Background: a drone's coupler hooks into a fitting in the parcel's lid, sinks when the parcel stands on the ground, turns and pulls out. Design the fitting.

Datum: z = 0 on top of the lid, on its centre.
- Lid: 7 mm double-wall board with a 39 mm hole. The parcel hangs from this lid, and the board tears easily. The fitting is stuck to it with hot melt.
- Coupler: 30 mm over its three hooks, 24 mm over its barrel. The hooks take 4 mm round lugs at z = 18 mm, 120 degrees apart.
- Hanging, the coupler ends 6 mm below the lugs' centres. To let go it must sink 12 mm more, and then stop.
- A person also pushes the parcel up on to the coupler by hand, partly unsighted.
- Load: a 2.5 kg parcel, 24.5 N.
- Room: below z = 45 mm above the lid, and inside a 200 mm wide box beneath it.
- It leaves with the parcel. 24 a year are supplied with the aircraft.

Board tears if a load is gathered at a hole's edge, so the fitting lifts from beneath. A flange 120 × 70 mm and 2.5 mm thick spreads 24.5 N over some 6,200 mm² of the lid's underside. Hot melt between the two keeps the loader's push and twist, and the landing coupler, from pressing the fitting down into the box or spinning it in its round hole.

From it a 38 mm tube rises through the 39 mm hole to z = 30 mm. The 31 mm bore gives the coupler 0.5 mm all round, and a 2.5 mm chamfer at the mouth guides it when the loader cannot see it.

The bore's floor, a ring round a 21 mm hole, is at z = 0. The coupler hangs with its foot at 12 mm, so it lands there after exactly the travel it needs.

Three 4 mm lugs reach 3 mm into the bore and stop just clear of the 24 mm barrel. If a single lug took the whole parcel at its tip, it would see 12 MPa, which PA12 stands.

Sintering forms the inward lugs directly. A mould would need a core that pulls past them.

CAD program (CadQuery, mm):

```python
"""Parcel socket. Stands up through the parcel's lid, which lies on its flange; z = 0 on top of the lid."""

import cadquery as cq

PARCEL_Z = 143
PARCEL_H = 95
PARCEL_LID = 7
PARCEL_TOP = PARCEL_Z + PARCEL_H
SOCKET_FLANGE, SOCKET_D, SOCKET_BORE, SOCKET_H, LUG_PIN = (120, 70, 2.5), 38, 31, 30, 4
BARREL_D = 24
HOOK_H = 6
COUPLER_SINK = 12
CORE_D = 20
LUG_Z = PARCEL_TOP + COUPLER_SINK + HOOK_H

length, width, thick = SOCKET_FLANGE
socket = (
    cq.Workplane("XY", origin=(0, 0, -PARCEL_LID))
    .slot2D(length, width)
    .extrude(-thick)
    .faces(">Z").workplane()
    .circle(SOCKET_D / 2)
    .extrude(PARCEL_LID + SOCKET_H)
    .faces(">Z").workplane()
    .hole(SOCKET_BORE, SOCKET_H)
    .faces(">Z").edges(cq.selectors.RadiusNthSelector(0))
    .chamfer(2.5)
    .faces(">Z").workplane()
    .hole(CORE_D + 1)
)

lug = (
    cq.Workplane("YZ", origin=(BARREL_D / 2 + 0.5, 0, LUG_Z - PARCEL_TOP))
    .circle(LUG_PIN / 2)
    .extrude((SOCKET_BORE - BARREL_D) / 2 + 0.5)
)
for angle in (0, 120, 240):
    socket = socket.union(lug.rotate((0, 0, 0), (0, 0, 1), angle))

result = socket
```
